Design the block that fills the gap between a slotted steel sheet and the rail of a folding table half. Datum: the 6.5 mm pivot pin through the rail; heights count up from it.

The gap is 15 mm. Four fins of a guide shoe cross it, each 4.5 mm high and 6.7 mm wide, centred at +7.5, -7.5, -15.5 and -23.5 mm. The block travels with them about 500 mm along the sheet while the rail turns 90° on the pin. The table's board turns with the rail: its underside lies 15 mm from the pin, and its edge reaches 6 mm from the rail into the gap. With the half upright, a rubber stop, 13 mm deep from the sheet, lies 29 mm below the pin. A latch's nose stops 8.5 mm from a point 6 mm above the pin, 21° off vertical.

Loads: 330 N from the pin in play, 370 N up against the latch, about 2.3 kN on the stop if the half drops. Dry, no grease. 80,000 a year.

It slides on painted steel and carries a turning pin without grease, so it is moulded in acetal. Its length of 14.2 mm leaves 0.4 mm to the sheet and to the rail.

The block is 14 mm wide and reaches from 13 mm above the pin, 2 mm clear of the board, to 29 mm below, where it meets the stop. Four sockets fit the fins with 0.1 mm a side, so block and shoe move as one. The bore starts at 6.75 mm and widens slightly for draft; the pin presses on it with 330/(6.5 x 14.2) = 3.6 MPa.

The top is rounded by 6.5 mm, so the slanting latch faces a curve that is square to it, with more than 1 mm free. The foot is flat, with corners of only 1 mm, to spread the landing: 2300/(12 x 12.6) = 15 MPa.

The model, in CadQuery:

```python
"""Collar. Sits on the shoe's fins between slotted sheet and rail, and bears the pivot. The latch holds its top; its foot lands on the rubber stop.

Origin: on the pin's axis, at the end by the sheet. x is up, and z runs along the pin toward the rail.
"""

import cadquery as cq

TABLE_W = 1525
PLAY = 0.2
DRAFT = 1
SLIDE_PLAY = 0.4
SMALL_PIN = 6.5
SHOE_BORE = SMALL_PIN + 0.25
RAIL_W = 15
RAIL_INSET = 6  # from the board's edge to a rail's face
EDGE_X = TABLE_W / 2
RAIL_IN = RAIL_INSET + RAIL_W / 2
RAIL_X = EDGE_X - RAIL_IN
INSIDE_X, OUTSIDE_X = RAIL_X - RAIL_W / 2, RAIL_X + RAIL_W / 2
BEAM = 30
WEB_X = INSIDE_X + BEAM
SLOT_W = 7.5
SHOE_TOP = 13
FINS, FIN_L, FIN_W = (7.5, -7.5, -15.5, -23.5), 4.5, SLOT_W - 2 * SLIDE_PLAY
COLLAR_W, COLLAR_LOW, COLLAR_L = 14, 29, WEB_X - OUTSIDE_X - 2 * SLIDE_PLAY


def core_pin(d, length):
    """The drafted pin of a moulded hole: d across at z = 0, and wider above."""
    return cq.Workplane(obj=cq.Solid.makeCone(d / 2, d / 2 + length / 100, length))


outline = (
    cq.Sketch()
    .push([((SHOE_TOP - COLLAR_LOW) / 2, 0)])
    .rect(SHOE_TOP + COLLAR_LOW, COLLAR_W)
    .reset()
    .vertices(">X")
    .fillet(COLLAR_W / 2 - 0.5)
    .reset()
    .vertices("<X")
    .fillet(1)
    .reset()
)

fin_slots = (
    cq.Sketch()
    .push([(x, 0) for x in FINS])
    .rect(FIN_L + PLAY, FIN_W + PLAY)
    .reset()
    .vertices()
    .fillet(1)
    .reset()
)

collar = (
    cq.Workplane("XY")
    .placeSketch(outline)
    .extrude(COLLAR_L, taper=DRAFT / 2)
    .cut(cq.Workplane("XY").placeSketch(fin_slots).extrude(COLLAR_L, taper=-DRAFT / 2))
    .cut(core_pin(SHOE_BORE, COLLAR_L))
)

result = collar
```
